Each drive wheel of a transport robot rises and falls 10 mm on two fixed upright 16 mm shafts at y ±52. This piece rides on them and holds the gearbox.

Datum: midway between the shafts, x toward the wheel, z 0 at the lowest level for its underside at mid-travel; rubber stops lie 10 mm lower round the shafts. The gearbox has a 62 mm square flange with its face at x 3, axle at z 37, a 50 mm spigot and four M6 threads on a 70 mm circle at 45°. Its body points to −x. The wheel's inner face turns at x 26. Each shaft runs in a bought bushing, 28 x 70 mm. A spring seat lies on top at z 72, held by M5 screws at y ±73, and shuts the bushings in.

The wheel pushes up with 410 N at x 51; peak torque is 30 N m. Room: y ±100. Make 120 a year.

Both bushings must stay parallel or the carrier will jam, so I mill it from 6061-T6 bar and bore both 28 H7 seats in one set-up. They are 70.2 deep and end on a 1.8 mm floor with a 24 mm hole for the shaft. The spring seat closes them from above.

The block is 36 x 160 x 72. A 66 mm groove takes the 62 mm gearbox flange between the shafts and leaves a 15 mm web from x 3 to 18. This brings the gearbox close to the shaft plane, so the wheel load acts on a lever of only 51 mm: 410 N x 51 mm = 21 N m, shared by two long bushings.

The web has a 50 mm bore for the spigot and four 6.6 mm holes. Six-millimetre screw heads on its outer face end at x 24, 2 mm short of the wheel. Between groove and bushing seat 5 mm of wall remains. The M5 threads are 12 deep.

CAD program (CadQuery, mm):

```python
"""Wheel carrier."""

import cadquery as cq

CLEARANCE = 30
SHEET = 3
WHEEL_D = 200
AXLE_Z = WHEEL_D / 2
SPIGOT = 50
BOLT_CIRCLE = 70
FLANGE_HOLES = [(u * BOLT_CIRCLE / 8**0.5, v * BOLT_CIRCLE / 8**0.5) for u in (-1, 1) for v in (-1, 1)]
GEARBOX_X = 202
CARRIER_WEB = 15
WHEEL_TRAVEL, CARRIER_W, CARRIER_L, CARRIER_H, CARRIER_GROOVE = 10, 36, 160, 72, 66
CARRIER_X = GEARBOX_X + CARRIER_WEB - CARRIER_W / 2
GUIDE_SHAFT_Y = 52
BUSH_D, BUSH_L, BUSH_LIP = 28, 70, 24  # linear ball bushing LM16LUU
GUIDE_BAR_T = 15
DROOP_RING_H = 5
GUIDE_FOOT_TOP = CLEARANCE + SHEET + GUIDE_BAR_T
CARRIER_LOW = GUIDE_FOOT_TOP + DROOP_RING_H + WHEEL_TRAVEL
SEAT_SCREW_Y = 73
THREAD_PITCH = {3: 0.5, 4: 0.7, 5: 0.8, 6: 1, 8: 1.25}
THROUGH = {3: 3.4, 4: 4.5, 5: 5.5, 6: 6.6, 8: 9}  # ISO 273 medium
SIDES = (-1, 1)
LEAD_IN = 0.5


def tapped(body, d, depth, points):
    """Blind threads, drilled three pitches deeper."""
    pitch = THREAD_PITCH[d]
    return body.pushPoints(points).cboreHole(d - pitch, d, depth, depth + 3 * pitch)


GUIDE_SHAFTS = [(0, s * GUIDE_SHAFT_Y) for s in SIDES]
BUSH_SEAT = BUSH_L + 0.2


def make_wheel_carrier():
    """Stands on z = 0, with x pointing to the wheel; the gearbox lies in its groove."""
    face, axle = GEARBOX_X - CARRIER_X, AXLE_Z - CARRIER_LOW
    top = cq.Workplane("XY", origin=(0, 0, CARRIER_H))
    flange = cq.Workplane("ZY", origin=(face, 0, axle))
    groove = (
        cq.Workplane("XY")
        .box(CARRIER_W, CARRIER_GROOVE, CARRIER_H, centered=(False, True, False))
        .translate((face - CARRIER_W, 0, 0))
    )
    carrier = (
        cq.Workplane("XY")
        .rect(CARRIER_W, CARRIER_L)
        .pushPoints(GUIDE_SHAFTS)
        .circle(BUSH_LIP / 2)
        .extrude(CARRIER_H)
        .cut(groove)
    )
    # H7; the spring seat shuts the bushings in
    carrier = carrier.copyWorkplane(top).pushPoints(GUIDE_SHAFTS).hole(BUSH_D, BUSH_SEAT)
    carrier = carrier.faces(">Z").edges("%CIRCLE").chamfer(LEAD_IN)
    carrier = tapped(carrier.copyWorkplane(top), 5, 12, [(0, s * SEAT_SCREW_Y) for s in SIDES])
    carrier = carrier.copyWorkplane(flange).pushPoints([(0, 0)]).hole(SPIGOT, CARRIER_WEB)
    carrier = carrier.edges(cq.selectors.NearestToPointSelector((face, 0, axle))).chamfer(LEAD_IN)
    return carrier.copyWorkplane(flange).pushPoints(FLANGE_HOLES).hole(THROUGH[6], CARRIER_WEB)


result = make_wheel_carrier()
```
